Right side skin of a welding machine's cabinet; 100 a year, indoors. Datum: table's front edge (y, backward) and shop floor (z), mm.
- Welded to posts at y 127 and 948. Rear end y 975, bottom z 116, table underside z 788.
- Front leg sheet: corners (−32, 712), (46, 518), (−58, 152), (50, 116), radii 350 and 95.
- Fascia: face through (−16, 672), leaning back 12°; it wraps 85 deep round the corner, down to 92 below that point.
- Lift-off door, z 200 to 660: hooks at y 202 and 860 hang 12 behind an edge at z 225. Lock hubs, 26 across, at (190, 585) and (872, 585).
- Side rail inside, z 728 to 778, with M6 rivet nuts (heads 10) at y 300 and 370, z 753, for a monitor bracket.
- Cable grommet 54 at (235, 694); switch neck 22 at (860, 694); socket thread 25 at (730, 696).

This is a flat skin with many holes and a curved front edge, so I laser-cut it from 2 mm DC01 and weld it to the frame. The frame carries the loads.

The door opening runs from y 172 to 890 and z 225 to 601, with 10 mm corners. Its top edge is deliberate: the lock hubs reach z 598, so a shut door can rise only 3 mm. The hooks are 12 mm long, so it cannot be lifted off while locked.

Grommet, main switch and socket sit in the band between the door's top at 660 and the side rail at 728. That keeps them usable with the door shut and clear of the tube behind. Their holes are 54, 22.3 and 25.4 mm.

The monitor bracket's screws go into the rail's rivet nuts. The holes over them are 12 mm for 10 mm heads, which takes up scatter in the welded frame. The front upper corner is cut away where the fascia wraps round.

The model, in CadQuery:

```python
"""Right wall, drawn flat: x is the brief's y (backward), y is its z (up from the floor), and z runs outward from the inner face."""

from math import cos, radians, sin
import cadquery as cq

RIGHT = cq.Vector(1, 0, 0)
OVER_RIVET_NUT = 12
SKIN = 2
CABINET_REAR = 975
FRONT_WALL_Y = 100
CASTER_H = 104
CASTER_PAD_T = 12
FLOOR_Z = CASTER_H + CASTER_PAD_T
TUBE = 50
POST_H = 660
FRAME_BOTTOM = FLOOR_Z + SKIN
FRAME_TOP = FRAME_BOTTOM + POST_H
RING_Z = (FRAME_BOTTOM + TUBE / 2, FRAME_TOP - TUBE / 2)
POST_Y = (FRONT_WALL_Y + SKIN + TUBE / 2, CABINET_REAR - SKIN - TUBE / 2)
FRAME_MID_Y = sum(POST_Y) / 2
TUBE_HOLES = (-237.5, -167.5, 167.5, 237.5)
TUBE_HOLE_Y = [FRAME_MID_Y + h for h in TUBE_HOLES]
PAD_T = 10
SKIN_TOP = FRAME_TOP + PAD_T - 1
FASCIA_Y, FASCIA_Z, FASCIA_TILT = -16, 672, 12
FASCIA_R, FASCIA_RETURN, FASCIA_DROP = 55, 30, 92
FASCIA = cq.Plane((0, FASCIA_Y, FASCIA_Z), xDir=RIGHT, normal=(0, -cos(radians(FASCIA_TILT)), sin(radians(FASCIA_TILT))))
LEG_LINE, LEG_RADII = [(-32, 712), (46, 518), (-58, 152), (50, FLOOR_Z)], (350, 95)
SEAM = 0.3
CONTROL_HOLE = 22.3
LOCK_Z = 585
LOCK_HUB = 26
SIDE_OPENING = ((172, 890), (225, LOCK_Z + LOCK_HUB / 2 + 3))  # the locks' hubs keep a shut door on its hooks
GROMMET_HOLE = 54
SIDE_GROMMET = (235, 694)
GLAND_PLAY = 0.4
MAIN_SWITCH, ROTATOR_SOCKET, SOCKET_THREAD = (860, 694), (730, 696), 25  # in the right wall


def behind(points, radii, rear):
    """The sheet between a bent line and the upright line at rear."""
    outline = points + [(rear, points[-1][1]), (rear, points[0][1])]
    sheet = cq.Workplane("XY").polyline(outline).close().extrude(SKIN)
    for (x, y), radius in zip(points[1:-1], radii):
        sheet = sheet.edges(cq.selectors.NearestToPointSelector((x, y, SKIN / 2))).fillet(radius)
    return sheet


def box_in(x, y):
    """A sheet between two values on each axis."""
    return cq.Workplane("XY", origin=(x[0], y[0], 0)).box(x[1] - x[0], y[1] - y[0], SKIN, centered=False)


def in_fascia(up, depth):
    """The (y, z) of a point so far up the fascia and so deep behind it."""
    p = FASCIA.toWorldCoords((0, up, -depth))
    return p.y, p.z


edge = FASCIA_R + FASCIA_RETURN
fascia = (
    cq.Workplane("XY")
    .polyline([in_fascia(u, d) for u, d in ((-FASCIA_DROP - SEAM, -40), (-FASCIA_DROP - SEAM, edge), (150, edge), (150, -40))])
    .close()
    .extrude(SKIN)
)

wall = (
    behind(LEG_LINE, LEG_RADII, CABINET_REAR)
    .union(box_in((0, CABINET_REAR), (FASCIA_Z, SKIN_TOP)))
    .cut(fascia)
    .cut(box_in(*SIDE_OPENING).edges("|Z").fillet(10))
)

for points, d in (
    ([(y, RING_Z[1]) for y in TUBE_HOLE_Y[:2]], OVER_RIVET_NUT),
    ([SIDE_GROMMET], GROMMET_HOLE),
    ([MAIN_SWITCH], CONTROL_HOLE),
    ([ROTATOR_SOCKET], SOCKET_THREAD + GLAND_PLAY),
):
    wall = wall.cut(cq.Workplane("XY").pushPoints(points).circle(d / 2).extrude(SKIN))

result = wall
```
